Two of these legs, joined by two rails, make a frame that swings under a table. Datum is the leg's lower end, on its axis. A 5 mm nylon pad goes on each end, 22 mm across at the foot and 40 mm at the head. Floor to the upper pad's face must be 721.5 mm.

The rails meet one face, centred at heights of 379 and 673 mm. Both are 52 mm high; the lower is 22 mm thick, the upper 28 mm. Their ends will be cut to suit your leg. Opened, the head enters a notch 46 mm wide that reaches 12 mm below the pad's face and must not let it turn.

Folded, a panel hangs beside the leg. It is 43 mm from the axis at the top and slopes in to 17 mm at a height of 160 mm, where it ends. Allow 800 N down one leg. The feet slide on wooden floors, beside teak chairs. 8,000 a year.

The notch wants a square head of nearly 46 mm, while the hanging panel allows less than 17 mm from the axis low down. So the leg tapers. It is 44 mm square at the head, with 1 mm play each side in the notch, and 22 mm and almost round at the foot. At 160 mm its face is 13.5 mm from the axis, which leaves over 3 mm. The wooden part is 711.5 mm long.

At the lower rail the leg is still 34 mm thick, with a flat almost 22 mm wide for the rail to meet. Each rail gets two 10 mm dowels, 28 mm apart. Their holes are 25.5 mm deep and leave 8 mm of wood at the lower rail.

Solid teak with the grain along the leg matches the chairs. At the foot, 800 N gives about 2 MPa. Each end has a 2.5 mm pilot for its pad's screw.

The taper and changing corners are routed from a square blank, and the holes are bored in a jig.

The model, in CadQuery:

```python
"""Leg."""

import cadquery as cq

HEIGHT = 740
BOARD = 18
UNDER = HEIGHT - BOARD
LEG_W = 44
LEG_R = 2
FOOT_W = 22
FOOT_R = 10.5
GLIDE_H = 5
GLIDE_SUNK = 1.5  # keeps a glide's screw below its face
HEADROOM = 0.5
LOWER_Z = 384
UPPER_Z = 678
LEG_H = UNDER - HEADROOM - 2 * GLIDE_H
TAPER = (LEG_W - FOOT_W) / 2 / LEG_H
SCREW = (3.5, 16)
GLIDE_SCREW = (3.5, 20)
PILOT_D = 2.5
WIDE_PILOT_D = 2.8
CLEARANCE = 0.5
GATE_DOWEL = (10, 25, 35)
GLUE_ROOM = 0.5
DOWEL_PAIR = (-14, 14)
RAIL_ZS = (LOWER_Z, UPPER_Z)


def leg_face(z):
    """How far the tapered face of a leg lies from its axis, at a height above the floor."""
    return FOOT_W / 2 + TAPER * (z - GLIDE_H)


def face_hole(at, along, dowel):
    return at, along, dowel[0], dowel[1] + GLUE_ROOM


def pilot(at, along, screw, through):
    """For a screw that first passes through so much of another piece."""
    return at, along, PILOT_D if screw[0] < 4 else WIDE_PILOT_D, screw[1] - through + CLEARANCE


LEG_HOLES = [face_hole((leg_face(z + v), 0, z + v - GLIDE_H), (-1, 0, 0), GATE_DOWEL) for z in RAIL_ZS for v in DOWEL_PAIR]
GLIDE_HOLES = [pilot((0, 0, 0), (0, 0, 1), GLIDE_SCREW, GLIDE_H - GLIDE_SUNK), pilot((0, 0, LEG_H), (0, 0, -1), SCREW, GLIDE_H - GLIDE_SUNK)]


def bore(body, holes):
    for at, along, d, depth in holes:
        # both ways, so that the hole also clears the slope of a tapered face
        body = body.cut(cq.Workplane(cq.Plane(origin=at, normal=along)).circle(d / 2).extrude(depth, both=True))
    return body


foot = cq.Sketch().rect(FOOT_W, FOOT_W).vertices().fillet(FOOT_R).reset()
top = cq.Sketch().rect(LEG_W, LEG_W).vertices().fillet(LEG_R).reset()

leg = cq.Workplane("XY").placeSketch(foot, top.moved(cq.Location(cq.Vector(0, 0, LEG_H)))).loft(ruled=True)

result = bore(leg, LEG_HOLES + GLIDE_HOLES)
```
